This shaft turns a cleaning wheel of a window cleaning robot. Measure from its lower end, z = 0, in mm.
- Cleaning wheel on the lower end: seat Ø8.1 with two flats 5.06 apart, 9.5 deep. An M3 × 8 screw with a washer comes from below and reaches 5.2 into the shaft.
- Two sintered bushes, bore 8: z 10.5 to 18.5 and z 28.5 to 36.5.
- Plastic output gear between them, its hub from z 18.7 to 28.3, moulded directly on the shaft.
- Torque from gear to wheel: 1.5 N m rated, 2.1 N m at the motor's limit. Thrust 9 N upward.
- About 60 rpm, both ways.
- The lower end is wet with cleaning fluid.
- Two per robot, 120,000 a year.

Cleaning fluid at one end and bronze bushes at both settle the material: stainless steel, and the free-cutting grade 303, since the part is turned from bar. The diameter of 7.95 mm leaves 0.05 mm of play in the bushes.

The flats are milled 10 mm long. They fill the wheel's seat and stop half a millimetre before the lower bush, which so runs on full round. The weakest section lies between the flats, where the M3 hole runs up the middle. Counted only as the 5 mm round between the flats, less a 3 mm bore, it sees 16 × 2100 × 5 / (π × (5⁴ − 3⁴)) = 98 MPa at the motor's limit, which this steel bears.

The thread is 7 mm deep for a screw that needs 5.2. Between the bushes the surface is knurled, so that the moulded gear can't slip. Both ends are chamfered by 0.5 mm to enter bushes and wheel.

The model, in build123d:

```python
"""Output shaft. Its lower end lies on z = 0. The knurl under the output gear's hub, z 18.7 to 28.3, is not drawn."""

import math
from build123d import *

DRAFT = 1
PIN_DRAFT = 0.6  # peg's default; the shaft itself has no draft
SHAFT_D = 7.95
SHAFT_L = 36
SHAFT_END = 0.5
FLATS, FLATS_L, SHAFT_THREAD, SHAFT_TAP_L, SHAFT_DRILL_L = 5, 10, 3, 7, 9


def lean(height, angle=DRAFT):
    return abs(height) * math.tan(math.radians(angle))


def peg(d, z0, z1, angle=PIN_DRAFT, mode=Mode.ADD):
    """A round boss or hole of diameter d at z0, which narrows toward z1 (widens, if the angle is negative)."""
    ends = (d / 2, d / 2 - lean(z1 - z0, angle))[:: 1 if z1 > z0 else -1]
    with Locations((0, 0, (z0 + z1) / 2)):
        if angle:
            Cone(*ends, abs(z1 - z0), mode=mode)
        else:
            Cylinder(d / 2, abs(z1 - z0), mode=mode)


def profile(corners):
    """A face through corners (a, b) or (a, b, rounding)."""
    with BuildSketch() as face:
        with BuildLine():
            Polyline(*[c[:2] for c in corners], close=True)
        make_face()
        for c in corners:
            if len(c) > 2 and c[2] > 0:
                fillet(face.vertices().sort_by_distance((*c[:2], 0))[0], c[2])
    return face.sketch


def turned(corners):
    """The solid that a profile of (radius, height) gives about z."""
    with BuildPart() as solid:
        with BuildSketch(Plane.XZ):
            add(profile(corners))
        revolve(axis=Axis.Z)
    return solid.part


with BuildPart() as shaft:
    peg(SHAFT_D, 0, SHAFT_L, 0)
    chamfer(shaft.edges().filter_by(GeomType.CIRCLE), SHAFT_END)
    with Locations((0, 0, FLATS_L / 2)), GridLocations(0, FLATS + SHAFT_D, 1, 2):
        Box(2 * SHAFT_D, SHAFT_D, FLATS_L, mode=Mode.SUBTRACT)
    core = SHAFT_THREAD / 2 - 0.25
    add(turned([(0, 0), (SHAFT_THREAD / 2 + 0.3, 0), (SHAFT_THREAD / 2, 0.3), (SHAFT_THREAD / 2, SHAFT_TAP_L), (core, SHAFT_TAP_L),
                (core, SHAFT_DRILL_L), (0, SHAFT_DRILL_L + lean(core, 31))]), mode=Mode.SUBTRACT)

result = shaft.part
```
